The spindle of an optical encoder joins a motor shaft to a glass code disc and turns at up to 3000 rpm. From its front end, which rests on a shim against the shaft's shoulder, the neighbours are: the shaft's tail, 7.99 mm across and 9 long, with an M3 thread for an M3 x 16 screw from behind; two bearings of 12 mm bore from 1 to 6 and 8 to 13 mm, bonded on, with a spacer between; and the disc, 35 mm with a 10 mm hole and 1 thick, its front face at 15. The disc is pushed true to its own tracks under a camera, then bonded. Light passes it outside a radius of 12 mm. A circuit board with a 10 mm hole begins at 17.5 mm. Loads are slight; 12,000 are made a year.

Run-out matters most here, so the 8 mm bore and the bearing seat are turned in one chucking. Brass C360 cuts cleanly and is strong enough for the slight load.

The seat is 11.98 mm, which leaves 0.02 for the bonding compound and a 2 mm wall round the bore. A 14 mm collar, 0.5 long, stops the second bearing by its inner ring only. Behind it a 20 mm flange gives the disc a flat seat at 15 mm and stays 2 mm inside the light.

The disc's pilot is 9.7 mm: 0.3 mm of play lets it be moved true before bonding. The pilot ends at 17.5 mm, level with the board.

The bore is 10.5 mm deep, so the 9 mm tail never bottoms and the hub seats on the shim. A 3.4 mm hole through the solid rear lets the M3 screw reach 7.5 mm into the shaft.

CAD program (CadQuery, mm):

```python
"""Encoder hub. Hollow shaft of the encoder: it sits on the motor shaft's tail and carries the code disc. z = 0 is its front end, and its rear lies toward -Z."""

import math
import cadquery as cq

LEAD = 0.5                      # length of the collar
BOND = 0.02                     # for retaining compound in the encoder's bearings
CLEAR = {2: 2.2, 2.5: 2.9, 3: 3.4, 4: 4.5, 5: 5.5, 6: 6.6}
DRILL_POINT = 140


def slope(length, angle):
    return length * math.tan(math.radians(angle))


ENCODER_L = 17.5
ENCODER_LIP = 1
ENCODER_BEARING, BEARING_GAP = (12, 21, 5), 2
DECK_Z = -ENCODER_LIP - 2 * ENCODER_BEARING[2] - BEARING_GAP
CODE_BORE = 10
CODE_PLAY = 0.3
TAIL_D = 8
CODE_HUB_L, CODE_BORE_L, CODE_FLANGE_D, CODE_FLANGE_Z, CODE_COLLAR_D = ENCODER_L, 10.5, 20, DECK_Z - 2, 14


def section(corners):
    """Half a section (r, z), to be revolved about Z."""
    return cq.Workplane("XZ").polyline(corners).close()


def code_hub_line():
    seat, pilot = (ENCODER_BEARING[0] - BOND) / 2, (CODE_BORE - CODE_PLAY) / 2
    return [(seat - 0.3, 0), (seat, -0.3), (seat, DECK_Z), (CODE_COLLAR_D / 2, DECK_Z), (CODE_COLLAR_D / 2, DECK_Z - LEAD),
            (CODE_FLANGE_D / 2, DECK_Z - LEAD), (CODE_FLANGE_D / 2, CODE_FLANGE_Z), (pilot, CODE_FLANGE_Z),
            (pilot, 0.3 - CODE_HUB_L), (pilot - 0.3, -CODE_HUB_L)]


floor, hole = -CODE_BORE_L, CLEAR[3] / 2
hub = section([*code_hub_line(), (hole, -CODE_HUB_L), (hole, floor - slope(TAIL_D / 2 - hole, 90 - DRILL_POINT / 2)),
               (TAIL_D / 2, floor), (TAIL_D / 2, -0.3), (TAIL_D / 2 + 0.3, 0)]).revolve(360, (0, 0, 0), (0, 1, 0))

result = hub
```
